Seal needed between a cast electronics box and its flat lid, on a robot in a dusty, oily shop that is also hosed down (IP65).

The box's rim is 150 x 160 mm outside with 8 mm corners. The land is 5 mm wide along the sides and widens at the corners, where M4 screws pass at (±66, ±71) from the middle. The rim is machined; the lid is thin sheet and may bow slightly between screws, which are 132 and 142 mm apart. The gap under the lid can be up to 2.5 mm.

The lid comes off for service, so the seal has to recover and be reusable. Temperatures run from 5 to 50 °C. We need 1,500 pieces a year.

A thin lid on four widely spaced screws can't press hard, so the seal must be soft. Closed-cell foam closes at low pressure, doesn't soak up water, and springs back when the lid is opened. I choose soft nitrile (NBR) foam, because it stands up to mineral oil. EPDM foam seals as well against water, but it swells and softens in mineral oil, so it wouldn't last in this shop.

I take 3 mm sheet and squeeze it to 2. That millimetre leaves some squeeze where the lid bows between the screws.

The ring is cut in one piece, so there is no joint to leak. It covers the whole land: 5 mm along the sides and full pads at the corners. The 4.5 mm screw holes lie inside those pads, with foam all round them, and they also hold the ring in place while the lid goes on.

Cutting with a knife plotter suits a flat shape at this volume and needs no die. I don't use a laser, because nitrile foam is often blended with PVC, which gives off hydrogen chloride when it burns.

CAD program (build123d, mm):

```python
"""Lid gasket."""

from build123d import *

CLEARANCE = {2.5: 2.7, 3: 3.4, 4: 4.5, 5: 5.5, 6: 6.6, 8: 9, 10: 11, 12: 13.5, 16: 17.5}


def corners(x, y):
    return [(x, y), (-x, y), (-x, -y), (x, -y)]


def outline(points):
    """A closed polygon; a third number rounds that corner."""
    with BuildSketch() as sketch:
        Polygon(*[p[:2] for p in points], align=None)
        for p in points:
            if len(p) > 2:
                fillet(sketch.vertices().sort_by_distance((*p[:2], 0))[0], p[2])
    face = sketch.sketch.face()
    return face if face.normal_at().Z > 0 else -face


BOX_X = 75
BOX_Y = 80
BOX_WALL = 5
LID_SCREWS = corners(BOX_X - 9, BOX_Y - 9)
LID_GASKET_T = 3  # soft closed-cell nitrile (NBR) foam, for the oil


def box_mouth(half_x=BOX_X, half_y=BOX_Y):
    w, h = half_x - BOX_WALL, half_y - BOX_WALL
    return outline([(sx * x, sy * y, r) for sx, sy in corners(1, 1) for x, y, r in ((w, h - 12, 4), (w - 12, h - 12, 3), (w - 12, h, 4))[::sx * sy]])


def lid_face():
    with BuildSketch() as sketch:
        RectangleRounded(2 * BOX_X, 2 * BOX_Y, 8)
        with Locations(*LID_SCREWS):
            Circle(CLEARANCE[4] / 2, mode=Mode.SUBTRACT)
    return sketch.sketch.face()


with BuildPart() as gasket:
    extrude(lid_face(), LID_GASKET_T)
    extrude(box_mouth(), LID_GASKET_T, mode=Mode.SUBTRACT)

result = gasket.part
```
